- Leads spray liquid from a hose onto a spinning disc, round the shaft that drives it.
- Datum: the motor's lower face on the shaft's axis; z up.
- Motor: sealed, 48 mm across, with M3 threads at (0, ±16). A gasket 1.5 mm thick lies on its face, pressed to 1.15 mm.
- The shaft is 8 mm and carries a 15 mm slinger down to z = −2.
- An elbow enters along x at z = −8, with a 9 mm spigot. Its shoulder stops at x = 28, and its lip springs out inside x = 19.6.
- The disc's neck turns below: 24 mm bore, top at z = −18.
- Flow reaches 8 litres a minute of pesticide or fertiliser solution. Nothing may touch the shaft, which turns at up to 15,000 rpm.
- 40,000 a year.

The liquid must arrive from the side and leave evenly round a fast shaft, without a running seal. So the collar is a ring chamber with an open spout, and a fixed tube stands between liquid and shaft. The spout is about 21 mm outside and ends at z = −20, 2 mm inside the disc's neck with at least 1.2 mm of air all round.

Its bore of 16.4 mm would leave 161 mm² beside a bare shaft. At 8 litres a minute the liquid would pass at 0.8 m/s. But even that speed takes a head of 0.83² / (2 × 9.81) = 0.035 m, and from the gasket to the spout's end there are only 19 mm. So at full flow the chamber runs full, and without a lid liquid would stand against the motor's face round the shaft. A slinger throws off splashes, but is not made to hold back standing liquid: and a lip seal would touch the shaft. So the chamber has a lid, welded to rim and posts, with a fixed tube that runs down round the shaft to 1 mm below the spout's end and is open there. The tube, of 11 mm bore and 13 mm outside, leaves 1.5 mm of air round the shaft and 78 mm² for the liquid, which passes at 1.7 m/s and takes a head of 1.7² / (2 × 9.81) = 0.15 m. The pump gives that easily, and the full chamber is shut off from shaft and motor.

The lid is 1 mm thick and lies in a rebate of the rim, for on top of the rim the inlet's boss would be in its way. Its underside at z = −2.65 clears the elbow's lip by 0.35 mm, and its mouth clears the slinger by 1.5 mm. Its top lies 0.5 mm below the rim, and only its pads over the posts reach the gasket, so that the two screws needn't press the gasket over its whole face.

PP-GF30 resists the chemicals and is stiff enough to hold the gasket flat. The chamber is moulded open upwards and draws along z; one slide forms the 9 mm inlet. The lid and its tube are a second moulding of the same material, so that it welds, and draw along z too. The inlet's 12.6 mm boss ends at the elbow's shoulder, and the elbow's lip snaps behind the chamber's wall.

Two posts at (0, ±16) take M3 screws up into the motor, and carry their clamping through the hollow chamber.

The part in build123d (millimetres):

```python
"""Feed collar."""

import math
from build123d import *

SIDES = (1, -1)
GASKET_T = 1.15
COLLAR_H = 20
COLLAR_SCREW_Y = 16


def tan(angle):
    return math.tan(math.radians(angle))


def spot(place, *point):
    return (place * Pos(*point)).position


def way(place, *direction):
    return spot(place, *direction) - place.position


def outline(*corners):
    """A polygon; a third number rounds that corner."""
    face = Face(Wire.make_polygon([corner[:2] for corner in corners]))
    for x, y, radius in (corner for corner in corners if len(corner) == 3):
        face = face.fillet_2d(radius, [face.vertices().sort_by_distance((x, y, 0))[0]])
    return face if face.normal_at().Z > 0 else -face


def workplanes(on):
    return [place.location if isinstance(place, Plane) else place for place in (on if isinstance(on, list) else [on])]


def posts(points, d, start, end, draft=0, on=Plane.XY, mode=Mode.ADD):
    """Round bosses, d across at their start."""
    high = abs(end - start)
    boss = Solid.make_cone(d / 2, d / 2 - high * tan(draft), high) if draft else Solid.make_cylinder(d / 2, high)
    add([place * Pos(x, y, start) * Rot(0 if end > start else 180, 0, 0) * boss for place in workplanes(on) for x, y in points], mode=mode)


def holes(points, d, start, end, draft=0, on=Plane.XY):
    posts(points, d, start, end, draft, on, Mode.SUBTRACT)


def turned(*profile, at=Location(), mode=Mode.ADD):
    """Revolves corners (radius, height) about z."""
    revolve(at * (Plane.XZ * outline(*profile)), Axis(at.position, way(at, 0, 0, 1)), mode=mode)


FEED_Z, FEED_FACE, COLLAR_R = -8, 28, 22.8
LID_R, LID_Z, LID_T = 21.2, -2.65, 1  # edge, underside and thickness; the elbow's lip reaches up to z = -3

screws = [(0, s * COLLAR_SCREW_Y) for s in SIDES]
with BuildPart() as lid:  # moulded apart; its tube keeps the liquid off the shaft
    turned((LID_R, LID_Z), (LID_R, LID_Z + LID_T), (10, LID_Z + LID_T), (5.7, -6), (5.5, -COLLAR_H - 1), (6.5, -COLLAR_H - 1), (6.7, -6.4), (10.4, LID_Z))
    posts(screws, 6.4, LID_Z, -GASKET_T)
with BuildPart() as collar:
    turned((0, -GASKET_T), (COLLAR_R, -GASKET_T), (23, FEED_Z), (COLLAR_R, -16, 2), (11, -16), (10.5, -COLLAR_H), (0, -COLLAR_H))
    posts([(0, FEED_Z)], 12.6, 15, FEED_FACE, on=Plane.YZ)
    turned((0, 0), (LID_R, 0), (LID_R, LID_Z), (20.4, LID_Z), (20.2, -13.5, 1), (8.5, -13.5), (8.2, -COLLAR_H), (0, -COLLAR_H), mode=Mode.SUBTRACT)
    posts(screws, 6.4, LID_Z, -14, -0.6)
    add(lid.part)  # welded to rim and posts
    holes(screws, 3.3, -16, 0, -0.5)
    holes([(0, FEED_Z)], 9, 15, FEED_FACE, on=Plane.YZ)

result = collar.part
```
